Hinge pin for the plastic track of a small indoor robot. It goes in by hand press from the track's outer edge, must never work out by itself, and must come out again with a punch when a link is changed.

Measured from the outer edge, the first eye runs from 0 to 5 mm. It has a bore of 1.55 mm, +0.03/-0.035, and is the one that must hold the pin. Six more eyes follow, the last ending at 36.6 mm, with bores of 1.7 mm that must turn freely on it. The eyes are 3.8 mm across outside. Nothing may stand more than 1 mm beyond the outer edge.

The track is pulled with 7 N at worst. We use 192,000 a year, and the outer ends are in plain view against black plastic.

Heading from wire suits this: 192,000 pins a year, each a plain shank with a small head. I take C10C steel and blacken it to match the track.

The shank is 1.5 mm, so it passes even the smallest tight bore, 1.515, without straining it. Shear is no concern: 7 N on 1.77 mm² is 4 MPa. Grip comes only from a diamond knurl under the head, 1.64 mm over its crests and 4 mm long, inside the 5 mm eye. Against the bore's limits it bites by 0.06 to 0.125 mm. A 0.3 mm taper leads it in.

A length of 36.3 mm reaches into the last eye and ends just short of its far face, where a punch can find it. The head, 2.6 x 0.5 mm, stops the pin at the right depth and stays within the eye's outline. The point is chamfered 0.25 mm to find each bore.

The part in build123d (millimetres):

```python
"""Track pin."""

from build123d import *

PIN_D, PIN_L = 1.5, 36.3
PIN_HEAD_D, PIN_HEAD_H, PIN_HEAD_R, PIN_POINT = 2.6, 0.5, 0.3, 0.25
KNURL_D, KNURL_L, KNURL_LEAD = 1.64, 4, 0.3  # diamond knurl under the head, drawn over its crests; they alone bite in the tight bore, and the plastic closes behind them
UP = (Align.CENTER, Align.CENTER, Align.MIN)
DOWN = (Align.CENTER, Align.CENTER, Align.MAX)

with BuildPart() as pin:
    Cylinder(PIN_D / 2, PIN_L, align=DOWN)
    chamfer(pin.edges().sort_by(Axis.Z)[0], PIN_POINT)
    Cylinder(KNURL_D / 2, KNURL_L, align=DOWN)
    with Locations((0, 0, -KNURL_L)):
        Cone(PIN_D / 2, KNURL_D / 2, KNURL_LEAD, align=DOWN)
    Cylinder(PIN_HEAD_D / 2, PIN_HEAD_H, align=UP)
    fillet(pin.edges().sort_by(Axis.Z)[-1], PIN_HEAD_R)

result = pin.part
```
